An optical fork sensor has to notice a passing carriage. What interrupts its beam is your part.

Datum: beam centreline for widths, module base for heights. The carriage's side is flat, 32 mm out, and its underside is at height 16. It has two M3 threads there, 10 mm apart along the travel, at height 28. The sensor sits lower down on the beam. Its outer face is 32 mm out, and its fork opens outwards: 6 mm high, centred at height 7, and 6 mm deep.

On its way the part also passes screw heads that reach up to height 5, about 30 mm out. Speed is 300 mm/s, with no load but its own weight. It may get knocked by hands. 600 a year.

The fork opens outwards, so the flag has to go round the sensor and enter from outside. A strip straight down the carriage's side would scrape the sensor's face, which lies in the same plane.

So the strip steps out 6 mm at height 20, runs down 5.2 mm clear of the sensor, and turns back in. Its tip lies level at height 7, with 2.6 mm above and below it in the fork. It reaches 4.5 mm in and stops 1.5 mm short of the bottom. Beneath, it clears the screw heads by 1.6 mm.

It is 0.8 mm stainless 304, laser cut and bent three times with 0.8 mm inner radii. Stainless needs no coating, and the sheet takes a knock better than soft aluminium would. The strip is 9 mm wide; its head, 17 x 8 mm, has two 3.4 mm holes.

CAD program (CadQuery, mm):

```python
"""Flag. The origin lies on the carriage's side, midway between its screws. The tip runs through the sensor's fork."""

import cadquery as cq

CLEAR = {3: 3.4, 4: 4.5}
SLOT_Z = 7
FLAG_PITCH = 10
FLAG_Z = 28
FLAG_T, FLAG_R, FLAG_W, FLAG_HEAD, FLAG_HEAD_R = 0.8, 0.8, 9, (17, 8), 2
FLAG_KNEE_Z, FLAG_OUT, FLAG_TIP = 20, 6, -4.5

knee, tip = FLAG_KNEE_Z - FLAG_Z, SLOT_Z - FLAG_Z - FLAG_T / 2
inner = [(FLAG_T, knee + FLAG_T), (FLAG_OUT - FLAG_T, knee), (FLAG_OUT - FLAG_T, tip + FLAG_T)]
outer = [(0, knee), (FLAG_OUT, knee + FLAG_T), (FLAG_OUT, tip)]
section = [(0, 0), outer[0], inner[1], inner[2], (FLAG_TIP, tip + FLAG_T), (FLAG_TIP, tip), outer[2], outer[1], inner[0], (FLAG_T, 0)]

flag = cq.Workplane("YZ").polyline(section).close().extrude(FLAG_W / 2, both=True)
for corners, r in ((inner, FLAG_R), (outer, FLAG_R + FLAG_T)):
    flag = (
        flag.edges("|X")
        .filter(lambda e: any((e.Center() - cq.Vector(0, *c)).Length < 0.01 for c in corners))
        .fillet(r)
    )

head = cq.Workplane("XZ").rect(*FLAG_HEAD).extrude(-FLAG_T).edges("|Y").fillet(FLAG_HEAD_R)
holes = (
    cq.Workplane("XZ")
    .pushPoints([(-FLAG_PITCH / 2, 0), (FLAG_PITCH / 2, 0)])
    .circle(CLEAR[3] / 2)
    .extrude(FLAG_T * 2, both=True)
)

result = flag.union(head).cut(holes)
```
